Where a drone's power leads pass through its folding arm joint, they cross two aluminium webs whose edges would chafe them, and one kind of liner has to serve both places. Each web has a window of 23 × 10.8 mm with 2.6 mm corners, its centre 3 mm off the axis of a round socket 33 mm across, and the thinner web is 2.3 mm thick; two 5 mm leads and a 3 mm lead run through, shift as the arm folds, and are threaded with a 15.6 × 8.2 mm plug already on. Eight go into each drone, 4,000 a year, in damp and dust.

Leads that slide need a smooth, rounded edge, and 4,000 pieces a year pay for a small mould. PA6 is tough and slides well on cable sleeving.

The plug sets the way through: 16.2 × 8.8 mm at the flange, narrowing by half a degree of draft, which still leaves about 0.5 mm over the plug. The window then leaves walls of about 3.3 mm at the ends and 0.9 mm at the sides.

The spigot is 22.8 × 10.6 mm, with 0.1 mm all round for glue. It is 2.3 mm long, so it ends flush in the thinner web and also fits the thicker one.

A flange of 25 × 16 × 2.5 mm covers the window's edge. Its 4.5 mm corners keep it inside the 33 mm socket despite the offset. All four walls flare into the flange with a 2.4 mm radius, so the leads meet no edge where they fan out.

CAD program (CadQuery, mm):

```python
"""Mouth bush."""

import math
import cadquery as cq

GLUE_GAP = 0.1
INNER_WEB = 17
SLOT_DEPTH = 14.7
WINDOW = (23, 10.8, 2.6)
LEAD_WAY, LEAD_DRAFT, BUSH_FLANGE = (16.2, 8.8), 0.5, 2.5
MOUTH_FLANGE, MOUTH_SPIGOT, MOUTH_ROUND = (25, 16, 4.5), INNER_WEB - SLOT_DEPTH, 2.4
SPIGOT_ROUND = (1.8, 0.4)


def slope(angle):
    return math.tan(math.radians(angle))


def rounded_rect(length, width, corner):
    return cq.Sketch().rect(length, width).vertices().fillet(corner)


def level(z):
    """Selects the edges of the way's walls at height z."""
    return cq.selectors.BoxSelector((-10, -10, z - 0.01), (10, 10, z + 0.01))


def lead_way(spigot, radius):
    """The way through a bush, flared at both mouths; radius: that of its four walls at the flange."""
    flares = []
    for plane, size, lip, over in zip(("XZ", "YZ"), LEAD_WAY, SPIGOT_ROUND, (0.1, 0.05)):
        top, bottom = BUSH_FLANGE + over, -spigot - over
        narrow = size / 2 - (top - bottom) * slope(LEAD_DRAFT)
        right = [(20, bottom - 1), (20, bottom), (narrow, bottom), (size / 2, top), (20, top), (20, top + 1)]
        left = [(-x, z) for x, z in right]
        flares.append(
            cq.Workplane(plane)
            .workplane(offset=-21)
            .polyline(right + left[::-1])
            .close()
            .extrude(42)
            .edges(level(bottom))
            .fillet(lip)
            .edges(level(top))
            .fillet(radius)
        )
    return flares[0].intersect(flares[1])


# z = 0 is the underside of the flange; x runs along the window.
length, width, corner = WINDOW

flange = (
    cq.Workplane("XY")
    .placeSketch(rounded_rect(*MOUTH_FLANGE))
    .extrude(BUSH_FLANGE, taper=1)
    .faces(">Z")
    .edges()
    .fillet(0.5)
)

spigot = (
    cq.Workplane("XY")
    .placeSketch(rounded_rect(length - 2 * GLUE_GAP, width - 2 * GLUE_GAP, corner - GLUE_GAP))
    .extrude(MOUTH_SPIGOT, taper=LEAD_DRAFT)
    .mirror("XY")
)

result = flange.union(spigot).cut(lead_way(MOUTH_SPIGOT, MOUTH_ROUND))
```
